On each of a robot's three axes, a toothed block on the carriage grips a straight run of a 15 mm timing belt. This part presses the belt into the block's grooves.

Datum: centre of the block's clamping face. The face is 24 mm along the belt and 26 mm across it, with four M3 threads at ±8.5 along and ±10.2 across. The belt lies in a channel 15.6 wide and 1.1 deep; its back is 1.2 thick, so it stands 0.1 proud. One 24 mm edge lies against the carriage, and this part must not touch the carriage. Nor must its four screws, which have button heads 5.7 across.

Up to 217 N passes between belt and block. Reckon that a third of it tries to lift the belt out of its teeth. 1,200 a year, indoors.

A flat plate is enough, because the block already holds the teeth. I cut it by laser from 1.9 mm steel, tumble off the burrs that could nick the belt, and zinc plate it.

The lifting force is 217 / 3 = 72 N, spread between screw rows 20 mm apart. A plate 24 mm wide and 1.9 mm thick bends by about 0.003 mm under it, small beside the 0.1 mm by which the cap squeezes the belt. The stress is 72 x 20 / 8 / 14.4 = 12.5 MPa.

The plate is 24 x 25.6 mm. Being 0.4 mm shorter than the block, it stays 0.2 mm back from each edge and clear of the carriage. The four holes are 3.2 mm, so on the M3 screws the plate can shift by 0.1 mm, and at least 0.1 mm of that gap is left. The screw heads set the place of the holes: on rows at ±10.2 they would reach 10.2 + 5.7 / 2 = 13.05 mm from the centre, and the carriage stands at 13. So the plate's holes are at ±10 across the belt, which leaves the heads 0.15 mm. I ask the block's designer to move its threads from ±10.2 to ±10 as well; the 0.1 mm of play in the holes doesn't make up the difference of 0.2 mm, so this plate needs the changed block. Corners have a 2 mm radius. Both faces are alike, so it can't be fitted the wrong way round.

The part in CadQuery (millimetres):

```python
"""Belt cap."""

import cadquery as cq

THICK_SHEET = 1.9
BELT_Z = 14
CLAMP_L = 24
CLAMP_W = 26
CAP_HOLES = [(x, BELT_Z + z) for x in (-8.5, 8.5) for z in (-10, 10)]  # the screw heads clear the carriage by 0.15


def shifted(points, by):
    return [(x + by[0], y + by[1]) for x, y in points]


cap = (
    cq.Workplane("XY")
    .box(CLAMP_L, CLAMP_W - 0.4, THICK_SHEET, centered=(True, True, False))
    .edges("|Z")
    .fillet(2)
    .cut(
        cq.Workplane("XY")
        .pushPoints(shifted(CAP_HOLES, (0, -BELT_Z)))
        .circle(3.2 / 2)
        .extrude(THICK_SHEET)
    )
)

result = cap
```
